Each of two conductors in an electric furnace carries 145 A at up to 66 V from a cable lug halfway up the cabinet to an aluminium braid that feeds the heaters. It bridges two insulators with M8 threads: the lower one has a horizontal top, whose centre is the datum, and the upper one has an upright face that looks forward, 25 mm behind the datum, with its thread 450 mm above it. The lug's palm is 19 mm wide and the braid 18 mm, an earthed round casing passes 33 mm from the lower thread's axis, and the air is warm; 40 conductors are needed a year, half of them for the mirrored place on the machine's other side.

A copper strip of 25 x 4 mm with one bend joins the two insulators. It carries 145 / 100 = 1.45 A/mm², and 145 / (16 x 4) = 2.3 A/mm² beside the 9 mm screw holes. Over 0.47 m it loses 145² x 0.0175 x 0.47 / 100 = 1.7 W, so it needs no cooling of its own.

The strip is laser-cut and bent with a 4 mm inside radius. The foot's flat begins 17 mm from its hole, so the lug's palm, 9.5 mm to each side, lies clear of the bend. Each end runs only 14 mm past its hole, which keeps the foot's nearest corner about 15 mm from the earthed casing.

The strip is symmetrical across its width, so one part fits both sides of the machine. It is tinned, because bare copper would oxidise in warm air under the aluminium braid.

The part in CadQuery (millimetres):

```python
"""Busbar. Its foot lies on z = 0, its back on y = 0; the datum, the centre of the lower insulator's top, is at (0, -25, 0)."""

import cadquery as cq

CAB_D = 680
BAR = 40  # profile 40 x 40, slot 8
POST_Y = (CAB_D - BAR) / 2
FRAME_TOP = 955
MID_RAIL_Z = 420
TOP_RAIL_Z = FRAME_TOP - BAR / 2
TRAY_T = 5
TRAY_Z = MID_RAIL_Z + BAR / 2 + TRAY_T
STRAP_Z = TOP_RAIL_Z
INSULATOR_H = 40
BUSBAR_W = 25
BUSBAR_T = 4
BUSBAR_END = 14
BUSBAR_FOOT_Y = 235
BUSBAR_Y, BUSBAR_Z = POST_Y - BAR / 2 - INSULATOR_H, TRAY_Z + INSULATOR_H
CLEAR = {3: 3.4, 4: 4.5, 5: 5.5, 6: 6.6, 8: 9}

foot, top = BUSBAR_FOOT_Y - BUSBAR_Y, STRAP_Z - BUSBAR_Z

bar = (
    cq.Workplane("YZ")
    .polyline([
        (foot - BUSBAR_END, 0),
        (0, 0),
        (0, top + BUSBAR_END),
        (-BUSBAR_T, top + BUSBAR_END),
        (-BUSBAR_T, BUSBAR_T),
        (foot - BUSBAR_END, BUSBAR_T),
    ])
    .close()
    .extrude(BUSBAR_W / 2, both=True)
)

# the bend: inside radius BUSBAR_T
bar = bar.edges(cq.selectors.NearestToPointSelector((0, -BUSBAR_T, BUSBAR_T))).fillet(BUSBAR_T)
bar = bar.edges(cq.selectors.NearestToPointSelector((0, 0, 0))).fillet(2 * BUSBAR_T)

foot_hole = cq.Workplane("XY", origin=(0, foot, 0)).circle(CLEAR[8] / 2).extrude(BUSBAR_T)
top_hole = cq.Workplane("XZ", origin=(0, 0, top)).circle(CLEAR[8] / 2).extrude(BUSBAR_T)

result = bar.cut(foot_hole).cut(top_hole)
```
